This part carries the electrics of a gait trainer, so that they can be wired on a bench. Datum: x from the box's middle, y rearward from its front, z up from the supporting beam.

- Beam: y −23 to 77, with M6 threads at (±121, 19), (±211, 19), (±205, 58).
- A column, x ±90, stands through the front as far back as y 67.
- Battery, 4.3 kg, standing on the part; M5 from behind at x −201 and −121, z 50 and 150.
- Circuit board on pressed standoffs, 4.2 mm holes: x 98 and 208, z 20, 105 and 190.
- Switch, socket and fuse, M16, reached from behind: x −35, 25, 65, z 165.
- Contactor, M4: (±28, 102). Resistor, M3: x −75, z 39 and x −35, z 61.
- Removable hood, inside 488 wide and 209 high; its rear lips lie at y 134, with M4 screws at x ±234, z 40 and 180.
- Air inlet of 3,000 mm² at the rear.
- 60 a year.

Everything mounts either on a floor or from behind, so one sheet with one bend does the job: a floor on the beam and a rear wall up to z 208. It is 1 mm DC01 steel, laser-cut, so every hole comes from the same cut. The battery stands on the floor, and the wall only steadies it.

The sheet is 483 mm wide, 2.5 mm clear of the hood on each side. A notch 182 mm wide, which reaches back to y 68, clears the column by 1 mm.

A 1 mm wall can't hold an M4 thread, so the hood's four screws go into clinch nuts in 5.4 mm holes. Seventeen slots, 4 × 49 mm, let in air through 3,270 mm² and are too narrow for a finger. The cut edges are broken by 0.2 mm for the hands that wire it.

The part in build123d (millimetres):

```python
"""Box tray."""

import math
from build123d import *

CLEAR = {3: 3.4, 4: 4.5, 5: 5.5, 6: 6.6, 8: 9, 10: 11}
EDGE_BREAK = 0.2  # brushed onto the cut edges of the sheet
BOX_W = 490
BOX_D = 135
BOX_H = 210
SHEET = 1
NOTCH_W = 182
NOTCH_D = 68
PANEL_X = 166
PANEL_SCREW_X = 45
PANEL_SCREW_Y = 19
TRAY_SCREWS = [(-205, 58), (205, 58)]
BOX_SCREWS = [(s * PANEL_X + x, PANEL_SCREW_Y) for s in (1, -1) for x in (-PANEL_SCREW_X, PANEL_SCREW_X)] + TRAY_SCREWS
HOOD_SCREWS = [(x, z) for x in (-234, 234) for z in (40, 180)]
BATTERY_X, BATTERY_SCREWS = -161, [(x, z) for x in (-40, 40) for z in (50, 150)]
BREAKER_AT, SOCKET_AT, FUSE_AT, CONTACTOR_Y, CONTACTOR_PITCH = (-35, 165), (25, 165), (65, 165), 102, 56
DUMP_AT, DUMP_SCREWS = (-55, 50), [(-20, -11), (20, 11)]
MAIN_AT = (153, 105)
MAIN_HOLES = [(x, y) for x in (-55, 55) for y in (-85, 0, 85)]
UP = (0, 0, 1)
LEFT = (1, 0, 0)
REAR = (0, 1, 0)
FRONT = (0, -1, 0)


def level(points, z):
    return [(x, y, z) for x, y in points]


def outline(corners, plane=Plane.XY):
    """A sketch through corners (x, y), or (x, y, radius) where the corner is rounded."""
    points, runs = [Vector(c[:2]) for c in corners], []
    for k, (p, corner) in enumerate(zip(points, corners)):
        radius = corner[2] if len(corner) > 2 else 0
        a, b = (points[k - 1] - p).normalized(), (points[(k + 1) % len(points)] - p).normalized()
        half = math.radians(a.get_angle(b)) / 2
        cut = radius / math.tan(half)
        runs.append((p + a * cut, p + (a + b).normalized() * (radius / math.sin(half) - radius), p + b * cut) if radius else (p,))
    with BuildSketch(plane) as sketch:
        with BuildLine():
            for run, following in zip(runs, runs[1:] + runs[:1]):
                if len(run) == 3:
                    ThreePointArc(*run)
                if (following[0] - run[-1]).length > 1e-6:
                    Line(run[-1], following[0])
        make_face()
    return sketch.sketch


def beside(path, gap):
    """The path (x, y, bend radius) that runs a gap to the left of the given one."""
    points, corners = [Vector(c[:2]) for c in path], []
    ways = [(b - a).normalized() for a, b in zip(points, points[1:])]
    for p, corner, a, b in zip(points, path, ways[:1] + ways, ways + ways[-1:]):
        q = p + Vector(-(a + b).Y, (a + b).X) * (gap / (1 + a.dot(b)))
        corners.append((q.X, q.Y, *[radius - gap * math.copysign(1, a.cross(b).Z) for radius in corner[2:]]))
    return corners


def ribbon(path, thickness, plane=Plane.XY):
    """The section of a strap or bent sheet along its middle line (x, y, bend radius)."""
    return outline(beside(path, thickness / 2) + beside(path, -thickness / 2)[::-1], plane)


def slab(width, depth, radius, at=(0, 0, 0), normal=UP, wall=0):
    """A rectangle with round corners; with a wall, the section of a box tube."""
    with BuildSketch(Plane(at, x_dir=REAR if normal[0] else LEFT, z_dir=normal)) as sketch:
        RectangleRounded(width, depth, radius)
        if wall:
            RectangleRounded(width - 2 * wall, depth - 2 * wall, radius - wall, mode=Mode.SUBTRACT)
    return sketch.sketch


def slot(a, b, width, plane=Plane.XY):
    with BuildSketch(plane) as sketch:
        SlotCenterPoint(((a[0] + b[0]) / 2, (a[1] + b[1]) / 2), b, width)
    return sketch.sketch


def peg(d, spots, way, length, mode=Mode.ADD):
    with Locations(*[Location(Plane(spot, z_dir=way)) for spot in spots]):
        Cylinder(d / 2, length, align=(Align.CENTER, Align.CENTER, Align.MIN), mode=mode)


def drill(d, spots, way, depth):
    peg(d, spots, way, depth, Mode.SUBTRACT)


def cut_edges(part, thickness=SHEET):
    """The edges round both faces of a folded sheet, without those of its round holes."""
    skins = [face for face in part.faces() if 2 * face.area > thickness * sum(edge.length for edge in face.edges())]
    edges = [edge for face in skins for wire in face.wires() if len(wire.edges()) > 1 for edge in wire.edges()]
    return [edge for edge in edges if edges.count(edge) == 1]


brushed = True

mid, half = SHEET / 2, BOX_W / 2 - 3.5
wall = BOX_D - SHEET
with BuildPart() as part:
    extrude(ribbon([(SHEET + 0.2, mid), (wall - mid, mid, SHEET + mid), (wall - mid, BOX_H - 2)], SHEET, Plane.YZ), half, dir=LEFT, both=True)
    extrude(slab(NOTCH_W, 2 * NOTCH_D, 3), SHEET, mode=Mode.SUBTRACT)
    drill(CLEAR[6], level(BOX_SCREWS, 0), UP, SHEET)
    drill(CLEAR[4], [(s * CONTACTOR_PITCH / 2, CONTACTOR_Y, 0) for s in (1, -1)], UP, SHEET)
    drill(5.4, [(x, wall, z) for x, z in HOOD_SCREWS], FRONT, SHEET)
    drill(CLEAR[5], [(BATTERY_X + x, wall, z) for x, z in BATTERY_SCREWS], FRONT, SHEET)
    drill(4.2, [(MAIN_AT[0] + x, wall, MAIN_AT[1] + z) for x, z in MAIN_HOLES], FRONT, SHEET)
    drill(16.2, [(x, wall, z) for x, z in (BREAKER_AT, SOCKET_AT, FUSE_AT)], FRONT, SHEET)
    drill(CLEAR[3], [(DUMP_AT[0] + x, wall, DUMP_AT[1] + z) for x, z in DUMP_SCREWS], FRONT, SHEET)
    for x in range(-80, 81, 10):  # air inlet
        extrude(slot((x, 80), (x, 125), 4, Plane.XZ.offset(-wall)), SHEET, dir=FRONT, mode=Mode.SUBTRACT)
    if brushed:
        chamfer(cut_edges(part), EDGE_BREAK)

result = part.part
```
